A warning beacon of about 0.4 kg hangs dome-down behind a lamp opening in each end skirt of an indoor transfer cart, and needs a holder on that skirt. With the beacon's axis as datum, the skirt's inner face is 75 mm in front and a cross beam 95 mm behind; the beacon's flange is 128 mm across, has three clearance holes for M5 on a 112 mm circle with one facing away from the skirt, and a 16 mm cable boss on top. The deck closes the space 122 mm above the flange, so hands and tools come only from below, and 80 holders are needed a year.

Nobody can hold a nut above the beacon once the deck is on. The three M5 holes are therefore tapped in the bracket, and the screws go in from below. That sets the sheet at 5 mm, which gives the threads about six turns.

One bend makes a simple angle from laser-cut S235. Its upright leg, 60 mm high and 140 mm wide, lies flat on the skirt for welding. The shelf reaches 145 mm from the skirt, covers the 128 mm flange and stops 25 mm before the cross beam.

A 24 mm hole in the middle passes the 16 mm boss and its cable. The leg turns upward, away from the lamp opening, so it hides no light. The bracket is painted with the frame, with the threads masked.

The part in CadQuery (millimetres):

```python
"""Beacon bracket."""

import cadquery as cq

BEACON_IN = 75
BEACON_PCD = 112
HOLDER_T = 5
HOLDER_W = 140
HOLDER_H = 60

bracket = (
    cq.Workplane("YZ")
    .polyline([
        (-BEACON_IN, 0),
        (HOLDER_W / 2, 0),
        (HOLDER_W / 2, HOLDER_T),
        (-BEACON_IN + HOLDER_T, HOLDER_T),
        (-BEACON_IN + HOLDER_T, HOLDER_H),
        (-BEACON_IN, HOLDER_H),
    ])
    .close()
    .extrude(HOLDER_W / 2, both=True)
)

# inside and outside of the fold
bracket = bracket.edges(cq.selectors.NearestToPointSelector((0, -BEACON_IN + HOLDER_T, HOLDER_T))).fillet(HOLDER_T)
bracket = bracket.edges(cq.selectors.NearestToPointSelector((0, -BEACON_IN, 0))).fillet(2 * HOLDER_T)

screw_holes = cq.Workplane("XY").polarArray(BEACON_PCD / 2, 90, 360, 3).circle(5 / 2).extrude(HOLDER_T)
cable_hole = cq.Workplane("XY").circle(12).extrude(HOLDER_T)

result = bracket.cut(screw_holes).cut(cable_hole)
```
